- Drive wheel for a small conveyor belt, fixed on a cross shaft at 65 rpm.
- Belt side: plain rim 45 mm across and 16 mm wide; nothing may stand out of it.
- Shaft: 12.97 mm, with one flat 0.5 mm deep, 4.9 mm wide and 12 mm long, centred under the wheel.
- A spacer tube, 18 mm across, bears on the inner side face.
- Load: 5 kg resting on the rim, and up to 6.2 N m in a jam.
- A dealer must be able to take it off with a hex key and set it again at the same angle.
- Damp wiping, dust.
- 8,000 a year.

In a jam the grip must hold 6.2 N m / 6.5 mm = 950 N at the shaft's surface. Two M5 set screws, 120° apart, do this. Tightened to 3 N m each presses with about 3 kN. At a friction of 0.15 the two tips give 900 N and the opposite side of the bore another 450 N. One screw sits on the shaft's flat, which also restores the angle.

The radial holes start at the rim, where 16 mm of metal lies over the bore. A 10 mm screw therefore ends about 6 mm below the belt. The holes are in the middle of the width, with a 6 mm countersunk mouth.

Stainless 303 needs no plating that a belt would wear off. The wheel is turned from bar with a 13 mm bore and 0.5 mm chamfers, then drilled and tapped.

The part in CadQuery (millimetres):

```python
"""Collar."""

import cadquery as cq

LEAD_IN = 0.5
STOCK = 0.5  # the cutter for each screw hole starts this far outside the rim
BAR = 13
COLLAR, COLLAR_WIDTH = 45, 16
SET_SCREW = 5
SET_SCREW_MOUTH = 6
SET_SCREW_ANGLES = (0, 120)

collar = (
    cq.Workplane("XY")
    .circle(COLLAR / 2)
    .circle(BAR / 2)
    .extrude(COLLAR_WIDTH)
    .edges("%CIRCLE")
    .chamfer(LEAD_IN)
)

lead = (SET_SCREW_MOUTH - SET_SCREW) / 2
hole = (
    cq.Workplane("XY", origin=(0, 0, COLLAR_WIDTH / 2))
    .polyline([
        (0, 0),
        (COLLAR / 2 + STOCK, 0),
        (COLLAR / 2 + STOCK, SET_SCREW_MOUTH / 2),
        (COLLAR / 2, SET_SCREW_MOUTH / 2),
        (COLLAR / 2 - lead, SET_SCREW / 2),
        (0, SET_SCREW / 2),
    ])
    .close()
    .revolve(360, (0, 0, 0), (1, 0, 0))
)
for angle in SET_SCREW_ANGLES:
    collar = collar.cut(hole.rotate((0, 0, 0), (0, 0, 1), angle))

result = collar
```
